Three hundred times a year, a palletizer's forearm needs a pivot on its tail for the push rod that moves it. The tail has a 38 mm bore, 96 mm long between its faces, with six M4 threads on a 60 mm circle round the near end. The push rod's eye runs beyond the far face, which is the datum: it starts 2 mm out and is 48 mm wide. In it sit two 32006 taper roller bearings (30 mm bore), whose inner rings reach from 11 to 48 mm out, and a lip seal that runs on 38 mm. An M30x1.5 lock nut, 7 mm thick, with a 1.25 mm tab washer closes them up. The rod pushes and pulls with up to 23 kN, centred 26 mm out, while it swings.

Here a cantilever carries 23 kN on a 26 mm lever, about 600 N m at the tail's face. On 38 mm that gives 110 MPa, and at the step down to the bearings, 15 mm from the load, about 130. The load reverses, so I take quenched and tempered 42CrMo4 bar, turned and ground. A sharp root at the step would more than double the 130 MPa there, to nearly 300, about the steel's fatigue limit, and leave hardly any margin. So the root has a 0.8 mm radius, which clears the inner ring's 1 mm corner and brings the stress down to about 250 MPa, a sixth below that limit.

One 38 mm diameter serves the bore and the seal. The bearing seat is ground to 30.02 mm, so the inner rings sit tight under a load that changes direction. Beyond it come a 3 mm run-out groove, the nut's thread and a flat-bottomed keyway, 5.5 mm wide and 3 deep, for the washer's tab. The head is 72 mm across and 8 thick, with six sunk M4 screws that keep the pin from turning and sliding; the bore takes the rod's force. The whole pin is 161 mm long.

CAD program (build123d, mm):

```python
"""Tail pin. Z runs from the head toward the push rod: z = 0 is the tail's near face, and the datum, its far face, is at z = 96."""

import math
from collections import namedtuple
from build123d import *

def polar(radius, angle, origin=(0, 0)):
    return (origin[0] + radius * math.cos(math.radians(angle)), origin[1] + radius * math.sin(math.radians(angle)))


CLOSE = 0.02  # off a seat on which a bearing slides (g6); this pin has none
CLEAR = {3: 3.4, 4: 4.5, 5: 5.5, 6: 6.6, 8: 9, 10: 11, 12: 13.5}
SINK = {4: 8, 5: 10, 6: 11, 8: 14.5, 10: 17.5, 12: 20}
Series = namedtuple("Series", "name bore od width cup cage seal seal_od nut_od nut washer cap cap_pcd head head_pcd head_screws")
TabWasher = namedtuple("TabWasher", "ring od tab reach")
MEDIUM = Series("32006", 30, 55, 17, 13, 52, 38, 50, 45, 7, TabWasher(38, 49, 5, 2.5), 78, 67, 72, 60, 6)
SEAL_ROOM = 9
INSET = 2
WASHER = 1.25
RELIEF_W = 3
RELIEF_DEEP = 1.1
STEP_ROOT = 0.8  # radius where the bearing seat meets the body; clears the inner ring's 1 mm corner
TAB_PLAY, TAB_SLOT_DEEP, TAB_RUN_OUT = 0.5, 3, 4  # flat-bottomed keyway for the washer's tab
HEAD_H = 8
CAP_SINK = 4.5
GAP, GRIP = 2, 26  # between tail and push rod; thickness of the boss at the rod's other end, whose far face is level with the tail's
MEDIUM_EYE = 48
CRANK_Z, TAIL_Z = -26, 44
PUSH_FACE_Z = CRANK_Z - GRIP


def turned(profile):
    """A half section of (radius, z) points, revolved about Z."""
    with BuildPart() as body:
        with BuildSketch(Plane.XZ):
            Polygon(*profile, align=None)
        revolve(axis=Axis.Z)
    return body.part


def on(at, z, side=1):
    """A place on a face at level z that looks up (1) or down (-1)."""
    return Pos(*at, z) * Rot(0 if side > 0 else 180, 0, 0)


def circle(pcd, count, start=0):
    return [polar(pcd / 2, start + 360 * k / count) for k in range(count)]


def sunk_hole(m, sink, depth, across=None):
    r = (across or SINK[m]) / 2
    return turned([(0, 0), (r, 0), (r, -sink), (CLEAR[m] / 2, -sink), (CLEAR[m] / 2, -depth), (0, -depth)])


def cut(tool, face=Location(), points=((0, 0),)):
    """Takes the tool's shape out of the part being built, at each point of a face."""
    add([tool.moved(face * Pos(*point)) for point in points], mode=Mode.SUBTRACT)


ORIGIN = (0, 0)


def thread_length(series):
    return WASHER + series.nut + 0.75


def pin_profile(series, body, seat, tight=0):
    """Head below z = 0, then the body with the seal's land, the bearing seat (m6) and the nut's thread. A long seat is tight under its first bearing only."""
    head, land, r, end = series.head / 2, series.seal / 2 - 0.01, series.bore / 2 + 0.01, body + seat + thread_length(series)
    tip = (series.bore - CLOSE) / 2 if tight else r
    step = [(r, body + tight), (tip, body + tight + 1)] if tight else []
    return [(0, -HEAD_H), (head - 1, -HEAD_H), (head, 1 - HEAD_H), (head, 0), (land, 0), (land, body - 1.5), (land - 0.5, body), (r, body), *step, (tip, end - 1.2), (tip - 1.2, end), (0, end)]


ROD_PIN = (MEDIUM, GRIP + GAP + SEAL_ROOM, MEDIUM_EYE - SEAL_ROOM - INSET)
TAIL_PIN = (MEDIUM, TAIL_Z - PUSH_FACE_Z + GAP + SEAL_ROOM, ROD_PIN[2])


def pivot_pin(series, body, seat, tight=0):
    relief, r = body + seat + 1, series.bore / 2
    with BuildPart() as pin:
        add(turned(pin_profile(series, body, seat, tight)))
        fillet([e for e in pin.edges().filter_by(GeomType.CIRCLE) if abs(e.center().Z - body) < 0.01 and e.radius < r + 1], STEP_ROOT)
        cut(turned([(r - RELIEF_DEEP, relief - RELIEF_W), (r + 1, relief - RELIEF_W), (r + 1, relief), (r - RELIEF_DEEP, relief)]))
        with BuildSketch(Plane.YZ.offset(r - TAB_SLOT_DEEP)):  # keyway for the washer's tab
            with Locations((0, body + seat - TAB_RUN_OUT + series.bore / 2)):
                SlotOverall(series.bore, series.washer.tab + TAB_PLAY, rotation=90)
        extrude(amount=2 * TAB_SLOT_DEEP, mode=Mode.SUBTRACT)
        cut(sunk_hole(4, CAP_SINK, HEAD_H), on(ORIGIN, -HEAD_H, -1), circle(series.head_pcd, series.head_screws))
    return pin.part


result = pivot_pin(*TAIL_PIN)
```
